Under the 4 mm steel top of a mower's deck, a stiffener must carry the foot of a lift actuator that pulls it up with as much as 2.5 kN, and lead the load to a corner wall. On the line from the blade's axis through the actuator, the foot is centred at 284 mm, the wall's inner face lies at 450 mm, 15° off square to the line, and a belt housing fills the space out to 117 mm. The engine's base, bolted on top of the deck, stiffens it out to 146 mm. The foot's two M6 nuts sit 23 mm either side of the line, a stiffener from the winch butts against the side at 144 mm with about 1 kN, and the blade's highest part turns 138 mm below the deck top, throwing wet grass.

The deck top alone would bend: a strip 100 mm wide and 4 thick would see over 700 MPa. The load is about 210 Nm between the rib's ends. A rib 5 mm thick and 40 deep has a modulus of 1,333 mm³, which gives 158 MPa even without help from the deck top, so S235 will do.

At 5 mm thick it passes between the two nuts with room for a spanner. At 40 mm deep it stays almost 100 mm above the blade.

It starts 125 mm from the axis, 8 mm past the belt housing along this line, and ends against the corner wall, where it is welded. The inner end lies 21 mm under the engine's base, which holds it; it is only 15 mm deep and grows to full depth over 40 mm.

Laser-cut flat plate needs nothing more than welding.

CAD program (CadQuery, mm):

```python
"""Lift rib, drawn lying on its side: x runs out from the blade's axis, y points up from the underside of the deck top, and z runs through the thickness."""

import math
import cadquery as cq


def sin(angle):
    return math.sin(math.radians(angle))


def cos(angle):
    return math.cos(math.radians(angle))


ACTUATOR_AT = (246, -142)
DECK_T = 3
CORNER_U = 438
RIB_T = 5
RIB_DEEP = 40
LIFT_RIB_FROM = 125
RIB_TURN = math.degrees(math.atan2(ACTUATOR_AT[1], ACTUATOR_AT[0]))
start = LIFT_RIB_FROM
end = (CORNER_U - DECK_T - RIB_T / 2 * sin(45 + RIB_TURN)) / cos(45 + RIB_TURN)

rib = (
    cq.Workplane("XY")
    .polyline([(start, 0), (start, -15), (start + 40, -RIB_DEEP), (end, -RIB_DEEP), (end, 0)])
    .close()
    .extrude(RIB_T)
)

result = rib
```
